A desktop engraver stands on two feet, one under each end of its base rail. This is the front one, and it also carries the screen case. Measure x from the rail's centre line (left is negative) and y inward from the machine's front edge.

- Rail: flat underside from y 59.5 inward, with M3 threads at x ±5, y 65 and 76.
- End covers: x −25 to 28, y 0 to 82, open below; the foot closes them.
- Screen case: x −102 to −25, y 0.5 to 57.5. M3 screws come down at x −79.5 and −57.5, y 7 and 51. It draws air from below at x −85 to −53, y 17 to 41.
- Adhesive pads, 8 across and 2 high: (−159.5, 6.5), (21.5, 6.5), (−68.5, 52.1).
- Work lies left of x −25 beyond y 57.5; keep out.
- Load: up to 17 N, the whole machine.
- 4,000 a year.

The foot is flat and its outline is the only complex thing about it, so I laser-cut it from 4 mm 5052-H32 and powder-coat it. A tongue 24.5 mm long runs on under the covers and the rail, and the rest stops at y 57.5 to leave the work free.

The pads lift it only 2 mm, so the rail's screws are countersunk from below. The case's screws thread straight into the plate: 4 mm gives eight turns of M3.

A slot 36 mm wide lets the case breathe and leaves bars of 10.75 mm, enough for an 8 mm pad. It ends at x −27, 2 mm short of the covers: at x −23 it would leave them open by 2 mm, and even at x −25 its chamfer would cut 0.5 mm under them. If the front bar took all 17 N midway between its pads, 181 mm apart, it would see 17 x 181 / 4 = 769 N mm. Across a tapped hole the section is 7.75 x 4² / 6 = 20.7 mm³, less a tenth for the chamfers, so about 41 MPa, far below yield. The top rim has a 1.5 mm chamfer and the slot 0.5 mm, so that no sharp edge meets a hand from above. The laser leaves the lower edges square, and fingers close on them when the machine is lifted, so they are broken by 0.2 mm all round before coating.

The part in build123d (millimetres):

```python
"""Front foot. The machine's front edge is at y = -176 here, so y is the brief's less 176; z = 0 is the underside."""

import math
from build123d import *

M3_CLEAR = 3.4
M3_SINK = 6.8
PAD_H = 2
FOOT_T = 4
DECK = PAD_H + FOOT_T
FOOT_X = (-166, 28)
FOOT_R, FOOT_BEVEL = 6, 1.5
FOOT_BAR, FOOT_SLOT_R = 10.75, 2
FOOT_BREAK = 0.5  # on the slot's edge
FOOT_EASE = 0.2  # on the lower edges, for the fingers that lift the machine
FOOT_END = 176  # outer edge of either foot
FRONT_SEAM = -118.5
BASE_COLLAR = 24.5
FRONT_FOOT_SCREWS = [(x, y) for x in (-5, 5) for y in (-111, -100)]
HOUSING = (-25, 28, DECK, 58)  # x and z
SCREEN_AT = (-63.5, -147)
CASE_SCREWS = [(x, y) for x in (-16, 6) for y in (-22, 22)]
CUT = Mode.SUBTRACT


def inset(box, by):
    return box[0] + by, box[1] - by, box[2] + by, box[3] - by


def outline(corners, r=0):
    """A polygon with one radius for all corners, or one for each."""
    with BuildSketch() as shape:
        Polygon(*corners, align=None)
        for corner, radius in zip(corners, r if isinstance(r, tuple) else [r] * len(corners)):
            if radius:
                fillet(shape.vertices().sort_by_distance((*corner, 0))[0], radius)
    return shape.sketch


def rect(box, r=0):
    return outline([(box[0], box[2]), (box[1], box[2]), (box[1], box[3]), (box[0], box[3])], r)


def prism(axis, section, start, end, draft=0):
    """A section extruded along X, Y or Z; it narrows toward the end by the draft."""
    plane, way = {"X": (Plane.YZ, 1), "Y": (Plane.XZ, -1), "Z": (Plane.XY, 1)}[axis]
    with BuildPart() as body:
        extrude(section, amount=abs(end - start), dir=(0, 0, 1), taper=draft)
    solid = body.part if way * (end - start) > 0 else body.part.mirror(Plane.XY)
    return solid.moved(plane.offset(way * start).location)


def block(axis, box, start, end, draft=0, r=0):
    """A box that narrows toward the end, or widens if the draft is negative."""
    if draft < 0:
        return block(axis, inset(box, abs(end - start) * math.tan(math.radians(draft))), end, start, -draft, r)
    return prism(axis, rect(box, r), start, end, draft)


def post(axis, at, d, start, end, draft=0):
    """A pin that narrows toward the end, or widens if the draft is negative."""
    if draft < 0:
        return post(axis, at, d - 2 * abs(end - start) * math.tan(math.radians(draft)), end, start, -draft)
    with BuildSketch() as section:
        with Locations(at):
            Circle(d / 2)
    return prism(axis, section.sketch, start, end, draft)


y0 = -FOOT_END
y1 = FRONT_SEAM
rail_screws = FRONT_FOOT_SCREWS
tongue = BASE_COLLAR
tapped = [(SCREEN_AT[0] + x, SCREEN_AT[1] + y) for x, y in CASE_SCREWS]

with BuildPart() as plate:
    with BuildSketch():
        if tongue:  # runs on under the covers and the rail
            corners = [(FOOT_X[0], y0), (FOOT_X[1], y0), (FOOT_X[1], y1 + tongue), (HOUSING[0], y1 + tongue), (HOUSING[0], y1), (FOOT_X[0], y1)]
            add(outline(corners, (FOOT_R, 4, 4, 4, FOOT_SLOT_R, FOOT_R)))
        else:
            add(rect((*FOOT_X, y0, y1), (FOOT_R, 4, 4, FOOT_R)))
    extrude(amount=FOOT_T)
    chamfer(plate.edges().group_by(Axis.Z)[-1], FOOT_BEVEL)
    add(block("Z", (FOOT_X[0] + FOOT_BAR, HOUSING[0] - FOOT_SLOT_R, y0 + FOOT_BAR, y1 - FOOT_BAR), 0, FOOT_T, r=FOOT_SLOT_R), mode=CUT)  # stops short of the covers
    chamfer(plate.faces().sort_by(Axis.Z)[-1].inner_wires()[0].edges(), FOOT_BREAK)
    chamfer(plate.edges().group_by(Axis.Z)[0], FOOT_EASE)
    with Locations(*[Location((x, y, 0), (180, 0, 0)) for x, y in rail_screws]):
        CounterSinkHole(M3_CLEAR / 2, M3_SINK / 2, counter_sink_angle=90)
    for at in tapped:
        add(post("Z", at, 3, 0, FOOT_T), mode=CUT)

result = plate.part
```
